Two spacers set the travel of a spring unit, and I want one design for both, so 3,000 a year.

The unit sits on a shoulder screw, 8 across, with 60 between the housing's floor and the underside of its head. From the floor up come the first spacer, a washer 3 thick, a spring with the second spacer loose inside it, and another washer 3 thick under the head. Pulling the spindle lifts the lower washer; after 9 of travel the second spacer must stop it, before the coils close. The spring's coils touch at 16.2.

The spring is 14.4 inside. A nut with a 13.5 bore slides over the first spacer. The washers' bores are 8.5. At the stop, a wrong machine feed can press with 2 kN. The unit runs in grease.

The length follows from the stack. Two equal spacers, two washers and 9 of travel must fill 60, so each is (60 − 9 − 6) / 2 = 22.5. At the stop the spring is also 22.5 long, well above the 16.2 where its coils touch.

A plain tube fits the space. The 8.5 bore runs free on the 8 mm screw. The 12.5 outside clears the nut by 0.5 all round and the spring by 0.95.

The end faces are smallest, because their outer edges are chamfered 0.3: from 8.5 to 11.9 across, 54 mm². At 2 kN that is 37 MPa, which heat-treated 42CrMo4 takes with ease, so no further hardening is needed. The tubes are drilled and parted from bar, tumbled and blackened. Both ends are alike, so neither can go in the wrong way round.

CAD program (CadQuery, mm):

```python
"""Stop tube."""

import cadquery as cq

EDGE = 0.3
FLOAT = 9  # each way
SCREW_L = 60
WASHER_BORE = 8.5
WASHER_T = 3
TUBE_D, TUBE_L = 12.5, (SCREW_L - FLOAT) / 2 - WASHER_T  # one between the washers, one behind them

result = (
    cq.Workplane("XY")
    .circle(TUBE_D / 2)
    .extrude(TUBE_L)
    .faces("<Z or >Z")
    .edges()
    .chamfer(EDGE)
    .faces(">Z")
    .workplane()
    .hole(WASHER_BORE)
)
```
